Users tighten the vise of a cut-off stand by hand, often in gloves, with this knob. It sits for good on the vise screw. Datum: the underside of the screw's head, with the vise to one side and the user to the other.

- The screw is M10, with a hexagon head 16 mm across flats and 6.4 mm high.
- 1.6 Nm must pass from hand to screw, in both directions. The knob must not pull off either.
- Toward the vise there is 9 mm of room before the edge of the stand's base, and 10 mm before the fixed nut.
- The screw's axis is 37.5 mm above the bench, in front of the stand's base.
- It gets grit, oil and knocks.
- It is a cheap product, at 20,000 a year.

Moulding the knob straight over the screw's head saves a fixing and leaves nothing to work loose. The hexagon takes the torque. Plastic lies on both sides of the head, a 3 mm web below and 3.1 mm above, so it can't pull off. PP is cheap and doesn't mind oil.

At 41 mm across, 1.6 Nm asks 1.6 / 0.0205 = 78 N at the rim, a firm twist. It also clears the bench by about 17 mm. Nine lobes, with valleys 2 mm deep between them, give a gloved hand its hold.

A solid knob would sink and cool slowly, so this one is hollow from the user's side. A 23 mm hub encloses the head, and a ring-shaped gap separates it from the lobed rim. The closed face points to the vise and takes up 3 mm of the room there. The whole is 15 mm deep, with 1 degree of draft and rounded edges, save the rim's two at the open mouth: they lie in the mould's parting plane and stay square.

The part in FreeCAD (millimetres):

```python
"""Knob."""

import math

import FreeCAD as App
import Part
from FreeCAD import Vector

DRAFT = 1
FLATS, HEAD_H = {5: 8, 6: 10, 8: 13, 10: 16}, {5: 3.5, 6: 4, 8: 5.3, 10: 6.4}
SCREW_D = 10
SCREW_L = 90
KNOB_D, KNOB_H, KNOB_LOBES, KNOB_WALL = 41, 15, 9, 3
KNOB_HUB_D, KNOB_HUB_H = 23, 9.5


def belt(z, *circles):
    """The outline of a belt laid anticlockwise round circles (x, y, r); a negative r is a hollow corner."""
    following = circles[1:] + circles[:1]
    runs = []
    for (x0, y0, r0), (x1, y1, r1) in zip(circles, following):
        dx, dy = x1 - x0, y1 - y0
        out = math.atan2(dy, dx) - math.acos((r0 - r1) / math.hypot(dx, dy))
        c, s = math.cos(out), math.sin(out)
        runs.append((Vector(x0 + r0 * c, y0 + r0 * s, z), Vector(x1 + r1 * c, y1 + r1 * s, z)))
    edges = []
    for (a, b), (c, _), (x, y, r) in zip(runs, runs[1:] + runs[:1], following):
        centre = Vector(x, y, z)
        middle = centre + ((b - centre) + (c - centre)).normalize() * abs(r)
        edges.append(Part.LineSegment(a, b).toShape())
        edges.append(Part.Arc(b, middle, c).toShape())
    return Part.Wire(edges)


def circular_edges(shape):
    return [e for e in shape.Edges if isinstance(e.Curve, Part.Circle)]


def knob_body():
    """Around the underside of the screw's head; its closed face is toward the vise."""
    lobes = []
    for k in range(KNOB_LOBES):
        for radius, angle, r in ((KNOB_D / 2 - 4, 360 * k / KNOB_LOBES, 4),
                                 (KNOB_D / 2 + 3, 360 * (k + 0.5) / KNOB_LOBES, -5)):
            a = math.radians(angle - 90)
            lobes.append((radius * math.cos(a), radius * math.sin(a), r))

    depth = KNOB_H - KNOB_WALL
    slope = math.tan(math.radians(DRAFT))
    mouth_r = (KNOB_D - 8.5) / 2
    hub_r = KNOB_HUB_D / 2

    # the hollow, with the hub standing in it
    hollow = Part.Face(Part.makePolygon([
        Vector(0, 0, KNOB_HUB_H),
        Vector(hub_r - KNOB_HUB_H * slope, 0, KNOB_HUB_H),
        Vector(hub_r, 0, 0),
        Vector(mouth_r - depth * slope, 0, 0),
        Vector(mouth_r, 0, depth),
        Vector(0, 0, depth),
        Vector(0, 0, KNOB_HUB_H),
    ])).revolve(Vector(0, 0, 0), Vector(0, 0, 1), 360)

    closed_end = [(x, y, r - KNOB_H * slope) for x, y, r in lobes]
    body = Part.makeLoft([belt(-KNOB_WALL, *closed_end), belt(depth, *lobes)], True, True)
    closed_face = min(body.Faces, key=lambda f: f.CenterOfMass.z)
    body = body.makeFillet(1.5, closed_face.Edges).cut(hollow)
    return body.makeFillet(1.2, [
        e for e in circular_edges(body)
        if -0.01 < e.CenterOfMass.z < KNOB_HUB_H + 0.01
    ])


def hexagon(d, height):
    blank = Part.makeCylinder(0.58 * FLATS[d], height)
    blank = blank.makeChamfer(0.07 * FLATS[d], circular_edges(blank))
    across_corners = FLATS[d] / math.cos(math.radians(30))
    corners = []
    for k in range(6):
        a = math.radians(60 * k)
        corners.append(Vector(across_corners / 2 * math.cos(a), across_corners / 2 * math.sin(a), 0))
    prism = Part.Face(Part.makePolygon(corners + corners[:1])).extrude(Vector(0, 0, height))
    return blank.common(prism)


def hex_bolt(d, length):
    shank = Part.makeCylinder(d / 2, length, Vector(0, 0, -length))
    return hexagon(d, HEAD_H[d]).fuse(shank)


result = knob_body().cut(hex_bolt(SCREW_D, SCREW_L))
Part.show(result)
```
